An underwater vehicle is levelled by weights on two round rods, low on either side. One pair is taken off when the vehicle moves from sea water to fresh water, where it loses about 0.7 kg of lift.

Requirements for one weight:

- It slides along a 9.525 mm rod and stays where the fitter sets it, through handling and knocks.
- It weighs about 0.4 kg in water.
- Nothing else lies within 29 mm of the rod's axis. Along the rod, two weights sit 43 mm apart, centre to centre.
- It can be set with a hex key from the side.
- It stays in sea water for years, touching a stainless rod.
- Four per vehicle, 120 a year.

The 43 mm spacing limits the length, so I take 40 mm and find the diameter from the weight. Bright 316 bar of 44.45 mm gives (44.45² - 9.8²) x π/4 x 40 = 59 cm³, or 0.47 kg in air and 0.41 kg in water. A pair then gives back 0.8 kg, slightly more than fresh water takes away. The radius of 22.2 mm leaves about 7 mm to the nearest neighbour.

316 matches the rod, so the two don't corrode each other. Lead would be smaller but soft under a clamping screw.

The piece is a sawn slug, faced and drilled 9.8 mm, which is 0.3 mm over the rod and slides easily. One M6 cross thread runs from the outside to the bore for a set screw that bears on the rod. Its 17 mm of wall gives plenty of thread. Both ends have 1 mm chamfers for the hands.

CAD program (FreeCAD, mm):

```python
"""Trim weight."""

import FreeCAD as App
import Part
from FreeCAD import Vector

LEAD_IN = 0.5
WEIGHT_D = 44.45
WEIGHT_LENGTH = 40
WEIGHT_BORE = 9.8

weight = Part.makeCylinder(WEIGHT_D / 2, WEIGHT_LENGTH, Vector(0, 0, -WEIGHT_LENGTH / 2))
rims = [e for e in weight.Edges if isinstance(e.Curve, Part.Circle)]
weight = weight.makeChamfer(2 * LEAD_IN, rims)

bore = Part.makeCylinder(WEIGHT_BORE / 2, WEIGHT_LENGTH + 2, Vector(0, 0, -WEIGHT_LENGTH / 2 - 1))
weight = weight.cut(bore)

tapped = Part.makeCylinder(3, WEIGHT_D, Vector(0, 0, 0), Vector(1, 0, 0))  # tapped M6
weight = weight.cut(tapped)

result = weight
Part.show(result)
```
